Datum: the rear screw's axis at the deck's top face; x rearward, y outward, z up, in mm.

- Covers a radar in a tray at a mower's front right corner. The radar looks down, is potted and sits below z = −2. Its lead rises to z = 11.5.
- Tray outline at its foot, z = −14, from which its sides and tongue lean in by about 1.2°, x / y / radius: −109/23/9, 21/16.5/8, 21/−15/8, −29/−15/6, −41/−27/6, −103/−29/9.
- The tray's edge is at z = −2 ahead of x = −68 and at z = 5 behind x = −60, with a slope between. A tongue, 1.4 inside the outline, stands 2 above it.
- 2.9 thread-forming screws come from below at (−97, 11), (−94, −17), seats at z = −8, and at (0, 0), seat at z = 0.
- Two holes under the lid lead into the sealed room below the deck: the lead's, shut by a grommet, and the rear screw's, shut by a 3×1 O-ring. The lid's boss must squeeze this ring in its recess, 5.4 across and 0.8 deep.
- The tray has a drain; splashes may enter, a stream should not.
- Sun, hose, bumps at 0.45 m/s.
- 3,000 a year.

This lid is in full sun at the front corner, so it is moulded in ASA, which keeps its colour and toughness. The tray drains and the radar is potted, so I leave out a gasket and let the shape shed water.

The lid's edge follows the stepped seam with a 0.6 gap. Its lowest 1.7 mm is thinned to 1.2, or 2.7 where the lip stands outside it, and reaches down outside the tray's tongue with 0.2 clearance, so water would have to climb to get in. Upward the clearance is 0.3: thinned over only 1.4 mm, the lid would touch the tongue's top, and a tongue moulded slightly high would hold the bosses off their seats, where the O-ring has only 0.2 of squeeze to lose. A lip, 1.5 high, stands 1.5 proud along the seam and throws water off.

Walls and top are 2.5 mm. The ceiling is 12.5 above the deck, 1 mm over the lead. The sides lean in by about 1° for the mould, and the top edge is rounded to 3 mm.

Three bosses, 6.4 across at the tip, reach down to the screw seats. The two front ones are 8 mm longer, because their seats lie lower in the tray. The rear one covers the O-ring's recess with 0.5 to spare all round. With the screws coming from below, the outside has no holes.

The model, in CadQuery:

```python
"""Right pod lid. The brief's datum lies at (-400, 135, 196) here; the axes point the same way."""

import math
import cadquery as cq

SKIN = 2.5  # covers and shells
RIB_DRAFT = math.tan(math.radians(0.6))
SMALL = dict(boss=6.4, pilot=2.3)  # for 2.9 thread-forming screws
DECK_Z = 182
DECK_TOP = 196
BEAM_NOSE = -450
POD = [(-509, 158, 9), (-379, 151.5, 8), (-379, 120, 8), (-429, 120, 6), (-441, 108, 6), (-503, 106, 9)]
POD_TOP, POD_SEAM, POD_SEAM_REAR, POD_STEP_X, POD_LIP = 211, 194, 201, -464, 1.5
POD_SCREWS, POD_DIMPLE = [(-497, 146), (-494, 118), (-400, 135)], 3.5


def outline(corners, inset=0, z=0):
    """A closed outline with round corners, set in by inset, at height z."""
    points = [cq.Vector(x, y, 0) for x, y, _ in corners]
    turn = math.copysign(1, sum(a.x * b.y - b.x * a.y for a, b in zip(points, points[1:] + points[:1])))
    arcs = []
    for k, (_, _, radius) in enumerate(corners):
        into = (points[k] - points[k - 1]).normalized()
        out = (points[(k + 1) % len(points)] - points[k]).normalized()
        bend = math.atan2(into.cross(out).z, into.dot(out))
        corner = points[k] + cq.Vector(0, 0, turn).cross(into + out) * (inset / (1 + into.dot(out)))
        reach = max(radius - math.copysign(1, bend * turn) * inset, 0.5) * math.tan(abs(bend) / 2)
        arcs.append((corner - into * reach, corner + out * reach))
    wire = cq.Workplane("XY", origin=(0, 0, z)).moveTo(arcs[-1][1].x, arcs[-1][1].y)
    for start, end in arcs:
        wire = wire.lineTo(start.x, start.y).tangentArcPoint((end.x, end.y), relative=False)
    return wire.close().val()


def stack(corners, *levels):
    """A drafted body: the outline lofted through levels of (height, inset)."""
    return cq.Workplane(obj=cq.Solid.makeLoft([outline(corners, inset, z) for z, inset in levels], True))


def post(x, y, root, tip, d):
    """A drafted boss or core pin, d across at its tip and wider toward its root."""
    length = abs(tip - root)
    return cq.Workplane(
        obj=cq.Solid.makeCone(
            d / 2 + length * RIB_DRAFT, d / 2, length, cq.Vector(x, y, root), cq.Vector(0, 0, tip - root)
        )
    )


def pilot(x, y, mouth, floor, size):
    """The cored hole for a thread-forming screw; it is drafted, and has its size 5 in from the mouth."""
    return post(x, y, mouth, floor, size["pilot"] - 2 * (abs(floor - mouth) - 5) * RIB_DRAFT)


def pod_seam(rise=0):
    """All that lies under a pod's stepped seam."""
    side = [(-540, 170), (-540, POD_SEAM), (POD_STEP_X - 4, POD_SEAM), (POD_STEP_X + 4, POD_SEAM_REAR), (-350, POD_SEAM_REAR), (-350, 170)]
    return cq.Workplane("XZ").polyline([(x, z + rise) for x, z in side]).close().extrude(200, both=True)


def pod_hull(t=0):
    body = stack(POD, (DECK_Z + t, t), (POD_TOP - t, 0.6 + t))
    return body.faces(">Z").edges().fillet(max(3 - t, 0.6))


def pod_screw_seat(x):
    """The face under a pod lid's boss: a dimple in the tray, or the deck itself."""
    return DECK_Z + POD_DIMPLE + SKIN if x < BEAM_NOSE else DECK_TOP


lid = (
    pod_hull()
    .union(pod_hull(-POD_LIP).intersect(pod_seam(0.6 + POD_LIP)))
    .cut(pod_seam(0.6))
    .cut(pod_hull(SKIN))
    .cut(pod_hull(1.2).intersect(pod_seam(2.3)))  # the tray's tongue ends 0.3 lower
)
for x, y in POD_SCREWS:
    lid = lid.union(post(x, y, POD_TOP - 1, pod_screw_seat(x), SMALL["boss"]))
for x, y in POD_SCREWS:
    lid = lid.cut(pilot(x, y, pod_screw_seat(x), POD_TOP - 2.5, SMALL))

result = lid
```
